- Keeps rain out of the joint between a drone's top plate and its removable canopy.
- Plate: flat and anodised, twelve-sided, 386 mm across flats, with 8 mm corner radii. Its rim is a plain strip 10 mm wide.
- Canopy: a thin formed plastic edge, 0.75 mm thick and 384 mm across flats, concentric with the plate. Metal posts hold it 2.8 mm above the plate, whatever the seal does.
- The edge may wander by about 1 mm in height and sideways.
- The canopy comes off often for service; the seal must stay on the plate.
- Outdoors, 0 to 40 °C, with sun and light rain.
- Yearly need: 150.

The posts set a gap of 2.8 mm, so the seal only has to fill it softly and follow a wavy edge. EPDM foam stands sun and rain, and a self-adhesive back keeps it on the plate.

- It is 4 mm thick and squeezed by 1.2 mm, or 30 %. An edge 1 mm too high still touches with 0.2 mm of squeeze.
- It is 6 mm wide and flush with the plate's outer edge. The canopy's edge then has 1 mm of foam outside it and about 4 mm inside, and the ring stays within the plate's 10 mm strip.
- It is cut as one closed ring. Strips would waste less foam, but every butt joint could leak and would take time to fit.
- The corners follow the plate's 8 mm radius, so the outline itself shows where to stick it.

The part in build123d (millimetres):

```python
"""Gasket."""

import math
from build123d import *

BODY_APOTHEM, BODY_CORNER_R = 192, 8
TOP_APOTHEM = BODY_APOTHEM + 1  # so that a formed rim lands on the gasket within its scatter
GASKET_W = 6
GASKET_T = 4


def facets(apothems):
    """Corners of the twelve-sided outline; facet 0 looks along +x."""
    turn = [math.radians(30 * k) for k in range(13)]
    return [(2 * (p * math.sin(b) - q * math.sin(a)), 2 * (q * math.cos(a) - p * math.cos(b)))
            for a, b, p, q in zip(turn, turn[1:], apothems, apothems[1:] + apothems[:1])]


def body_outline(apothem, corner_r):
    with BuildSketch() as outline:
        Polygon(*facets([apothem] * 12), align=None)
        fillet(outline.vertices(), corner_r)
    return outline.sketch


with BuildPart() as gasket:
    with BuildSketch():
        add(body_outline(TOP_APOTHEM, BODY_CORNER_R))
        add(body_outline(TOP_APOTHEM - GASKET_W, BODY_CORNER_R), mode=Mode.SUBTRACT)
    extrude(amount=GASKET_T)

result = gasket.part
```
